Eight small motor controllers hang upside down from a deck, held by thermal tape. Tape can let go when warm, and a loose controller would fall among live terminals. Please add something that keeps them in place.

Measured from the deck's centreline, the controllers stand in one row, out to 78.5 mm on either side. Each is 17 wide, 34 long and 7 mm high, and weighs 16 g. Cables leave at both ends of their length, so leave those free. The deck has an M3 thread at ±86 mm, 9 mm behind the row's middle, with a 7 mm spacer on each.

A tube slides over the assembly: stay within ±95 mm. Dry air, up to about 70 °C. Two a year.

One strip across the whole row does it, with two screws instead of sixteen. It rests on the two spacers, with an M3 washer, 0.5 mm thick, on each. The spacers are only as high as the bare controllers, and the tape adds its own thickness: without the washers, and with 0.25 mm of tape, the strip presses on the outermost two by about 80 N each. With them it clears the controllers by 0.25 mm, and a loose one stays caught between strip and deck. M3 x 14 screws still reach about 3.5 mm into the deck's threads.

The strip is 181 mm long with round ends, and 9 mm wide, which leaves 2.8 mm of metal beside each 3.4 mm hole. Over the controllers it covers a quarter of their length and stays 3.5 mm short of their rear ends, clear of the cables.

Aluminium sheet, 5052, 3.04 mm thick, keeps its stiffness when warm, where a plastic strip would creep. All eight controllers weigh 1.3 N, and under that the strip sags less than 0.1 mm over its 172 mm span.

It is laser-cut flat, holes included, and tumbled, so that no sharp edge can cut a wire.

The model, in OpenSCAD:

```openscad
// Controller keeper, drawn about its own middle, which lies 9 mm behind the middle of the controllers' row.

$fn = 96;

SIDES = [-1, 1];
CLEAR_3 = 3.4;  // clearance drill
SHELF_T = 3.04;
KEEPER_W = 9;  // a strip under the controllers
KEEPER_SCREW_X = 86;

eps = 0.01;

difference() {
    hull()
        for (s = SIDES)
            translate([s * KEEPER_SCREW_X, 0, 0])
                cylinder(d = KEEPER_W, h = SHELF_T);
    for (s = SIDES)
        translate([s * KEEPER_SCREW_X, 0, -eps])
            cylinder(d = CLEAR_3, h = SHELF_T + 2 * eps);
}
```
